Inside a pool robot a battery pack of 55.5 x 70 mm, 37 mm high and 310 g, lies between a floor below and a clamp plate above. Each leaves a gap of 2 mm to the pack. Something has to fill both gaps, so that the pack can't rattle in use or knock when the parcel is dropped, and take up the tolerance of the pack's sleeve. Taking the pack's centre as datum, the floor is open over 56 x 70 mm; the plate above is free over x ±29 and y ±28. The filler must stay where it is put while the pack goes in. The place is dry. 100,000 a year, two to a robot.

Soft foam fits the job: it follows the round cells and evens out a sleeve that is never quite to size. Sheet with adhesive on one side, cut on a steel-rule die, costs little and stays put during assembly.

The sheet is 3 mm thick and is squeezed to the 2 mm gap, so a third of its thickness is preload. If the pack is a few tenths low, the pad still touches it.

The outline is 48.1 x 48 mm with 3 mm corners. That bears on all three rows of cells and stops short of the pack's edges and ends, so the foam can spread without catching the wires. It fits floor and plate alike, so one die makes both.

The part in FreeCAD (millimetres):

```python
"""Battery pad."""

import FreeCAD as App
import Part
from FreeCAD import Vector

CELL_D = 18.5
PAD_T = 3


def block(u0, u1, v0, v1, height, r):
    """A box from z = 0 with its upright edges rounded by r."""
    box = Part.makeBox(u1 - u0, v1 - v0, height, Vector(u0, v0, 0))
    upright = [e for e in box.Edges if e.BoundBox.ZLength > height / 2]
    return box.makeFillet(r, upright)


pad = block(-1.3 * CELL_D, 1.3 * CELL_D, -24, 24, PAD_T, r=3)

result = pad
Part.show(result)
```
